- One of a pair that carries a tilting camera cradle above a robot's deck, and sets its height.
- Datum: the deck's upper face and the mast's centre line, x to the rear, mm.
- The lower mast holds it by four M4 screws from outside, 40 each side, at heights 199 and 237. Between the lower mast's end walls there is 98 of width. Its side walls lie against the plate's outer face and end at height 249.
- The height should be adjustable downward in steps of 20 or less, with no access to nuts.
- The cradle pivots on an M4 screw at height 443. A second M4 screw clamps it, at x = 4.2, height 419.4.
- The cradle's floor passes over the plate, its underside 47 from the pivot, and tilts forward by up to 53°.
- The camera weighs 0.7 kg. Four a year, indoors.

Height adjustment without nuts means threads in the plate itself. I tap two columns of twelve M4 holes, 19 mm apart, from height 199 upward. The screws use every second row, and 38 mm between them matches the lower mast. Using higher holes lowers the camera a step at a time, for eight steps or 152 mm. A ninth would bring the clamp screw down to height 248.4, where its head meets the lower mast's side wall, so the top row stays unused. In 4 mm sheet an M4 thread has nearly six turns, enough for a 0.7 kg camera.

The plate is 6061, cut by laser and then tapped in a jig. It is 97 mm wide, which leaves half a millimetre each side in the lower mast, so it slides straight.

Its top stands 14 mm above the pivot. With square corners it would just touch the cradle's floor at 53 degrees of tilt. Corners of 28 mm radius leave about 11 mm there. Five windows of 61 x 26 mm between the columns take out weight. Pivot and clamp holes are plain, 4.5 mm.

The model, in FreeCAD:

```python
"""Mast upper plate, drawn lying flat: y is the height above the deck, and z runs through the sheet."""

import math
import FreeCAD as App
import Part
from FreeCAD import Vector

CLEAR = {3: 3.4, 4: 4.5, 5: 5.5, 6: 6.6}  # ISO 273, medium
MAST_T = 4
UPPER_L, UPPER_FOOT, UPPER_TOP, UPPER_WINDOWS = 97, 190, 457, (279, 38, 4)
ADJUST_X, ADJUST_FIRST, ADJUST_PITCH, ADJUST_COUNT = 40, 199, 19, 12  # the rows of holes that set the mast's height
TILT_Z = 443
TILT_CLAMP = 24


def polar(r, angle, x=0, y=0):
    return x + r * math.cos(math.radians(angle)), y + r * math.sin(math.radians(angle))


def upright_edges(shape):
    """The edges that run through the sheet."""
    return [e for e in shape.Edges if abs(e.CenterOfMass.z - MAST_T / 2) < 0.01]


def windows(rectangles, radius):
    """Cutters for windows (x, y, length, width)."""
    cutters = []
    for x, y, length, width in rectangles:
        box = Part.makeBox(length, width, MAST_T, Vector(x - length / 2, y - width / 2, 0))
        cutters.append(box.makeFillet(radius, upright_edges(box)))
    return cutters


def round_holes(points, d):
    """Cutters for holes through the sheet."""
    return [Part.makeCylinder(d / 2, MAST_T, Vector(x, y, 0)) for x, y in points]


ADJUST_HOLES = [(s * ADJUST_X, ADJUST_FIRST + k * ADJUST_PITCH) for k in range(ADJUST_COUNT) for s in (-1, 1)]
CLAMP_ANGLE = -80  # where the clamp screw stands on the upper tier

first, pitch, count = UPPER_WINDOWS
half = UPPER_L / 2
middle = (UPPER_FOOT + UPPER_TOP) / 2

plate = Part.makeBox(UPPER_L, UPPER_TOP - UPPER_FOOT, MAST_T, Vector(-half, UPPER_FOOT, 0))
plate = plate.makeFillet(2, [e for e in upright_edges(plate) if e.CenterOfMass.y < middle])
plate = plate.makeFillet(28, [e for e in upright_edges(plate) if e.CenterOfMass.y > middle])

cutters = windows([(0, first + k * pitch, 61, pitch - 12) for k in range(-1, count)], 5)
cutters += round_holes([(0, TILT_Z), polar(TILT_CLAMP, CLAMP_ANGLE, 0, TILT_Z)], CLEAR[4])
cutters += round_holes(ADJUST_HOLES, 4)

result = plate.cut(cutters)
Part.show(result)
```
